Design the wing of a translucent hand-held sculpture, together with whatever holds it to the head. Three are needed a year, set 120 degrees apart.

- It sits on a ring of 39 mm middle radius and 0.5 mm wall. Heights are from the ring's rim, distances from its axis.
- The ring has two upright catches, 2 x 6.5 mm, 50 degrees to each side of the wing's direction, with their tops 54.3 mm below the rim.
- Inside the ring, keep more than 20 mm from the axis.
- A plate with two parallel slits, 25 mm apart, gathers the wing 139 mm out and 54 mm below the rim.
- The tip stays within 210 mm of the axis and sways at least 10 mm each way when waved at 2 g. There is no drive.
- It is put together and taken off by hand, without glue.

A wing that sways without a drive has to be its own spring. I cut loop and wing as one blank of 0.5 mm frosted PET, 86 mm high and 394 mm long, with twelve strips at each end.

The upper strips, seven at one end and six at the other, cross and leave through a 3 mm wide slot in the opposite wall. Their spring closes the loop. Where they cross, six of each are bitten to about half their width, so they mesh flat. The lower five and six strips run out as two converging bands for the gathering plate.

Every curve is rolled over one warm tube of 24 mm radius. Opening the loop for weaving then strains the sheet by at most 0.5/48 = 1.04 %.

A slot in each wall sits astride the ring's rim, and a 3 mm barb snaps into each catch. The tip reaches 187 mm. Its sway still has to be tried by hand.

CAD program (build123d, mm):

```python
"""Winged loop, which hooks on the ring, here called the collar.

The origin is the middle of the blank, 5 mm below the lower edge of the loop's inner wall, 20.9 mm from the ring's axis and 19.8 mm below its rim.
x runs across the wing, y up and z outward; y and z are tipped 5 degrees, so that the wing droops.
LOOP_Z and COLLAR_Z are heights above the sculpture's foot; the rim lies at 201.
"""

import math
from functools import cache
from typing import NamedTuple
from build123d import *

SHEET = 0.5  # thickness of the frosted sheet
HALF = SHEET / 2
SLIT = 0.8
COLLAR_R, COLLAR_Z, COLLAR_H = 39, 104, 97
WINGS = (-30, 90, 210)
LOOP_Z, LOOP_IN, DROOP = 183, 21, 5
LOOP_R = 24
WALL_ROWS = [(10, 104, LOOP_R, -4.5)]
STRIPS, STRIP_PITCH, EDGE_STRIP, STRIP_L = 12, 6.8, 9, 129
LOOP_H = (STRIPS - 2) * STRIP_PITCH + 2 * EDGE_STRIP
ROOT = 68  # middle of the blank to the start of the slits
WOVEN = {-1: 7, 1: 6}  # upper strips of each fringe that are woven; the others make the wing
FRINGE_RUN, FRINGE_SKEW, FRINGE_TURN = 4, -6, {-1: 127, 1: 133}  # all woven strips of a fringe are rolled in one arc
FRINGE_DIP = 3  # the slit under them runs square to the form, and starts so much lower
WOVEN_L = {-1: STRIP_L, 1: 118}  # the shorter fringe ends behind the longer one of the next loop
WAIST_R, WAIST_PLAY = 12, 0.6  # where the fringes cross, each strip is halved instead of twisted
KNEE_AT, KNEE_STEP, KNEE_R = 41, 3, 40  # from there the strips taper instead of lapping over each other
TIP_PITCH, RIM_TIP = 3.4, 7
GATES, GATE_LEAN = {-1: 48.3, 1: 56}, 8.5  # a slit in each wall, through which the woven strips leave
GATE_TOP, GATE_FOOT = 28, -30
GATE_W = 3  # the strips part its lips; it is cut as wide as they stand
APRON_FOOT = 5  # lower edge of the wall inside the collar
HOOK_AT, BARB, BARB_L = -34, 3, 6  # barb that catches in the collar
FAR = 600


class Bend(NamedTuple):
    """A rolled bend. start lies on the line where it begins, with x across it."""
    start: Location
    angle: float
    radius: float

    @property
    def width(self):
        return math.radians(abs(self.angle)) * self.radius

    def roll(self, part=1.0):
        axis = self.start * Pos(Z=math.copysign(self.radius, self.angle))
        return axis * Rot(Y=-self.angle * part) * Pos(X=-self.width * part) * axis.inverse()


def bends(rows, side=1, start=Location()):
    """The bends of rows, one after the other toward +x or -x of the blank."""
    chain, start = [], start * Rot(Z=90 - 90 * side)
    for run, angle, radius, *skew in rows:
        skew = sum(skew)
        chain.append(Bend(start * Pos(X=run) * Rot(Z=-side * skew), angle, radius))
        start = start * Pos(X=run + chain[-1].width / math.cos(math.radians(skew)))
    return chain


def folded(chain, x, y=0, z=0):
    """Where a spot of the blank lies once the sheet is formed."""
    spot, place = Pos(x, y, z), Location()
    for bend in chain:
        place = place * bend.roll(min(max((bend.start.inverse() * spot).position.X / bend.width, 0), 1))
    return place * spot


def patch(x0, x1, y0=-FAR, y1=FAR):
    return Face(Wire.make_polygon([(x0, y0), (x1, y0), (x1, y1), (x0, y1)]))


def within(faces, window):
    return [part for face in faces if (common := face.intersect(window)) for part in common.faces()]


def wrapped(face, angle, radius, z0, z1):
    """A face that lies across a bend, wrapped on the bend's cylinder."""
    r, box = math.copysign(radius, angle), face.bounding_box()

    def lay(p, z):
        return Vector((r - z) * math.sin(p.X / r), p.Y, r - (r - z) * math.cos(p.X / r))

    def trace(edge, z):
        span = edge.bounding_box().size
        if span.X < 1e-5:
            return Edge.make_line(lay(edge @ 0, z), lay(edge @ 1, z))
        count = 8 + round(12 * span.X / radius)
        return Edge.make_spline([lay(edge @ (k / count), z) for k in range(count + 1)])

    corners = [(box.min.Y - 1, z0), (box.max.Y + 1, z0), (box.max.Y + 1, z1), (box.min.Y - 1, z1)]
    section = Face(Wire.make_polygon([lay(Vector(-0.5, y), z) for y, z in corners]))
    body = Solid.revolve(section, abs(angle) + math.degrees(1 / radius), Axis((0, 0, r), (0, -r, 0)))
    points, triangles = face.tessellate(0.1)
    widest = max(triangles, key=lambda t: (points[t[1]] - points[t[0]]).cross(points[t[2]] - points[t[0]]).length)
    inside = lay(sum((points[k] for k in widest), Vector()) / 3, (z0 + z1) / 2)
    for wire in face.wires():
        knife = Shell([Face.make_surface_from_curves(trace(e, z0 - HALF), trace(e, z1 + HALF)) for e in wire.edges()])
        body = next(part for part in body.split(knife, keep=Keep.ALL).solids() if part.is_inside(inside))
    return body


def formed(faces, chain, z0=-HALF, z1=HALF):
    """The solids that faces of a blank become under a chain of bends."""
    def flat(parts):
        return [place * Pos(Z=z0) * Solid.extrude(part, (0, 0, z1 - z0)) for part in parts]

    solids, place = [], Location()
    for bend in chain:
        solids += flat(within(faces, bend.start * patch(-FAR, 0)))
        for zone in within(faces, bend.start * patch(0, bend.width)):
            solids.append(place * bend.start * wrapped(bend.start.inverse() * zone, bend.angle, bend.radius, z0, z1))
        faces, place = within(faces, bend.start * patch(bend.width, FAR)), place * bend.roll()
    return solids + flat(faces)


def regions(blank, chains, fingers=()):
    """A blank parted into its two halves and the fingers that bend on their own, each with its chain."""
    rest = blank.cut(*[window for window, _ in fingers]) if fingers else blank
    halves = [(within(rest.faces(), patch(0, side * FAR)), chain) for side, chain in chains.items()]
    return halves + [(within(blank.faces(), window), chain) for window, chain in fingers]


def sheet_piece(parts, z0=-HALF, z1=HALF):
    first, *others = [solid for faces, chain in parts for solid in formed(faces, chain, z0, z1)]
    return first.fuse(*others, glue=True, tol=1e-4)


def solve(error, low, high):
    for _ in range(30):
        middle = (low + high) / 2
        low, high = (middle, high) if error(middle) * error(low) > 0 else (low, middle)
    return middle


LOOPS = [Rot(Z=wing) * Pos(Z=LOOP_Z) * Rot(Y=DROOP) * Plane((LOOP_IN, 0, 0), x_dir=(0, 1, 0), z_dir=(1, 0, 0)).location for wing in WINGS]
WALLS = {side: bends(WALL_ROWS, side) for side in (-1, 1)}
FRINGES = {side: WALLS[side] + bends([(FRINGE_RUN, turn, LOOP_R, FRINGE_SKEW)], side, Pos(side * ROOT)) for side, turn in FRINGE_TURN.items()}


def strip_edge(k):
    """The line between strips k - 1 and k, counted from the blank's upper edge."""
    return (STRIPS / 2 - k) * STRIP_PITCH if k else LOOP_H / 2


def on_collar(y, radius):
    """The spot of a loop's blank, at height y, that lies at a radius from the ring's axis."""
    def error(x):
        spot = (LOOPS[0] * folded(WALLS[1], x, y)).position
        return math.hypot(spot.X, spot.Y) - radius
    return solve(error, 0, ROOT), y


def wall_spot(spot, side=1, loop=0):
    return (LOOPS[loop] * folded(WALLS[side], side * spot[0], spot[1])).position


def parting(side, k):
    """The line between woven strips k - 1 and k of a fringe: its root, its knee and its tip."""
    last, y = WOVEN[side], strip_edge(k)
    tip = (ROOT + WOVEN_L[side], strip_edge(last) + (last - k) * TIP_PITCH + (RIM_TIP - TIP_PITCH) * (k == 0))
    if k < last:
        return [(ROOT, y), (ROOT + KNEE_AT + k * KNEE_STEP, y), tip]
    past = 2 * FRINGE_RUN + FRINGES[side][-1].width
    return [(ROOT, y - FRINGE_DIP), (ROOT + past, y - FRINGE_DIP - past * math.tan(math.radians(FRINGE_SKEW))), tip]


def waist(side, k):
    """The bite that halves woven strip k where the fringes cross: from above in one fringe, from below in the other."""
    middle = (strip_edge(k) + strip_edge(k + 1) + SLIT / 2 * (k == 0)) / 2
    x = solve(lambda x: folded(FRINGES[side], side * x, middle).position.X, ROOT, ROOT + STRIP_L)
    with BuildSketch() as bite:
        Polygon(*parting(side, k + 1), *parting(side, k)[::-1], align=None)
        with Locations((x, middle + side * (WAIST_PLAY - WAIST_R))):
            Circle(WAIST_R, mode=Mode.INTERSECT)
    return bite.sketch


def loop_half(side):
    """Half of the blank, drawn toward +x: the wall, the band of the wing and the woven fringe."""
    outside, inside, foot = COLLAR_R + HALF + 0.08, COLLAR_R - HALF - 0.12, -LOOP_H / 2
    seat = solve(lambda y: wall_spot(on_collar(y, COLLAR_R)).Z - COLLAR_Z - COLLAR_H - 0.03, foot, -foot)
    last, waists = WOVEN[side], [waist(side, k) for k in range(min(WOVEN.values()))]
    with BuildSketch() as half:
        with BuildLine():
            rim = FilletPolyline((0, -foot), *parting(side, 0)[1:], radius=KNEE_R)
            Polyline(rim @ 1, *parting(side, last)[::-1], (0, foot), rim @ 0)
        make_face()
        with Locations((0, foot)):
            Rectangle(ROOT, LOOP_H, align=Align.MIN)
            Rectangle(ROOT + STRIP_L, strip_edge(last) - SLIT / 2 - foot, align=Align.MIN)
        with Locations(*[(ROOT + STRIP_L, strip_edge(k)) for k in range(last + 1, STRIPS)]):
            SlotCenterToCenter(2 * STRIP_L, SLIT, mode=Mode.SUBTRACT)
        for k in range(1, last + 1):
            root, knee, tip = map(Vector, parting(side, k))
            with BuildLine():
                FilletPolyline(root, knee, tip + (tip - knee).normalized() * SLIT * (k < last), radius=KNEE_R)
                offset(amount=SLIT / 2, side=Side.BOTH)
            make_face(mode=Mode.SUBTRACT)
        add(waists, mode=Mode.SUBTRACT)
        with Locations(Pos(GATES[side]) * Rot(Z=90 - GATE_LEAN) * Pos((GATE_TOP + GATE_FOOT) / 2)):
            SlotOverall(GATE_TOP - GATE_FOOT, GATE_W, mode=Mode.SUBTRACT)
        with BuildLine():  # the slot that sits astride the collar
            Polyline((0, foot), (0, APRON_FOOT), on_collar(APRON_FOOT, inside), on_collar(seat, inside), on_collar(seat, outside))
            ThreePointArc(*[on_collar(y, outside) for y in (seat, (seat + HOOK_AT) / 2, HOOK_AT)])
            Polyline(on_collar(HOOK_AT, outside), on_collar(HOOK_AT, COLLAR_R + HALF - BARB), on_collar(HOOK_AT - BARB_L, outside), on_collar(foot, outside), (0, foot))
        make_face(mode=Mode.SUBTRACT)
    return half.sketch


@cache
def loop_blank():
    with BuildSketch() as blank:
        add(loop_half(1))
        add(loop_half(-1).mirror(Plane.YZ))
    return blank.sketch


def loop_regions():
    fingers = []
    for side, chain in FRINGES.items():
        line = parting(side, WOVEN[side])
        corners = [*line, (FAR, line[-1][1]), (FAR, LOOP_H), (ROOT - FRINGE_RUN, LOOP_H), (ROOT - FRINGE_RUN, line[0][1])]
        fingers.append((Face(Wire.make_polygon([(side * x, y) for x, y in corners[::side]])), chain))
    return regions(loop_blank(), WALLS, fingers)


with BuildPart() as loop:
    add(sheet_piece(loop_regions()))

result = loop.part
```
